The welded hull of a tracked firefighting robot needs a frame round its top, on which two removable lids seal. Measure from the knee, where the deck's underside turns from level (aft) to 10° down (forward).

- Hull sides: outer faces 340 apart, inner faces 300, rounded to 10 at the knee. The frame is welded to them.
- Lids: 372 wide, 280 long aft, 440 long forward.
- Lid screws: M6 at ±178 across; 16, 147 and 270 aft; 16, 154, 292 and 430 forward.
- Lid seals run at ±160 across, from 26 to 266 aft and from 26 to 415 forward.
- A battery 240 × 190 must pass aft, and a tray 292 × 332 forward.
- The tracks leave 384 between them.
- A water jet's recoil, 1.6 kN, acts 350 above the forward lid. At worst it pushes 45° to the side and 15° upward, from a point 92 off centre on the side away from the push.
- No water may enter by the screws. 200 a year.

One plate can cover both slopes, so I laser-cut 8 mm S235 and bend it once, to 10 mm inside, matching the hull sides. That leaves no weld across the sealing face at the knee.

The openings are 300 × 220 and 300 × 369, as wide as the hull inside. Battery and tray pass, and the rim keeps 10 mm of metal inside each seal's line.

The rim is 372 wide and so overhangs the hull by 16 mm a side. The screws sit in that overhang: an M6 hole at 178 begins 5 mm outside the hull's face. It can be tapped right through without opening a way in. At the jet's worst aim, (1,093 N × 0.35 m + 414 N × 0.27 m) / 0.356 m = 1.4 kN pulls on the four screws of one side, light work for 8 mm of thread in steel. Holes are drilled and tapped after bending.

The model, in FreeCAD:

```python
"""Deck rim."""

import math
import FreeCAD as App
import Part
from FreeCAD import Vector

DECK_SLOPE = 10
DECK_X, AFT_LEN, FORE_LEN = 186, 280, 440
RIM_T = 8
RIM_BEND = 10
LID_SCREW_X, HATCH_X = 178, 150
AFT_SCREWS = [(s * LID_SCREW_X, y) for s in (-1, 1) for y in (-270, -147, -16)]
FORE_SCREWS = [(s * LID_SCREW_X, y) for s in (-1, 1) for y in (16, 154, 292, 430)]
AFT_HATCH = (-HATCH_X, HATCH_X, -256, -36)
FORE_HATCH = (-HATCH_X, HATCH_X, 36, 405)


def polar(r, angle, about=(0, 0)):
    return about[0] + r * math.cos(math.radians(angle)), about[1] + r * math.sin(math.radians(angle))


def oblong(u0, u1, v0, v1, r, height):
    """A block standing on XY, with its upright edges rounded."""
    block = Part.makeBox(u1 - u0, v1 - v0, height, Vector(u0, v0, 0))
    return block.makeFillet(r, [e for e in block.Edges if e.BoundBox.ZLength > height / 2])


def folded(t, r):
    """The section of sheet t thick, with inside radius r at the bend."""
    centre = (-r * math.tan(math.radians(DECK_SLOPE / 2)), -r)
    fore = polar(FORE_LEN, -DECK_SLOPE)
    near = [(-AFT_LEN, 0)] + [polar(r, 90 - a, centre) for a in (0, DECK_SLOPE / 2, DECK_SLOPE)] + [fore]
    far = [(-AFT_LEN, t)] + [polar(r + t, 90 - a, centre) for a in (0, DECK_SLOPE / 2, DECK_SLOPE)]
    far.append(polar(t, 90 - DECK_SLOPE, fore))
    n = [Vector(-DECK_X, y, z) for y, z in near]
    f = [Vector(-DECK_X, y, z) for y, z in far]
    edges = [
        Part.LineSegment(n[0], n[1]),
        Part.Arc(n[1], n[2], n[3]),
        Part.LineSegment(n[3], n[4]),
        Part.LineSegment(n[4], f[4]),
        Part.LineSegment(f[4], f[3]),
        Part.Arc(f[3], f[2], f[1]),
        Part.LineSegment(f[1], f[0]),
        Part.LineSegment(f[0], n[0]),
    ]
    return Part.Face(Part.Wire([e.toShape() for e in edges]))


level = App.Placement()
slope = App.Placement(Vector(0, 0, 0), App.Rotation(Vector(1, 0, 0), -DECK_SLOPE))

rim = folded(RIM_T, RIM_BEND).extrude(Vector(2 * DECK_X, 0, 0))
for plane, hatch, screws in ((level, AFT_HATCH, AFT_SCREWS), (slope, FORE_HATCH, FORE_SCREWS)):
    cutters = [oblong(*hatch, 10, RIM_T)]
    cutters += [Part.makeCylinder(3, RIM_T, Vector(x, y, 0)) for x, y in screws]
    rim = rim.cut([c.transformed(plane.toMatrix()) for c in cutters])

result = rim
Part.show(result)
```
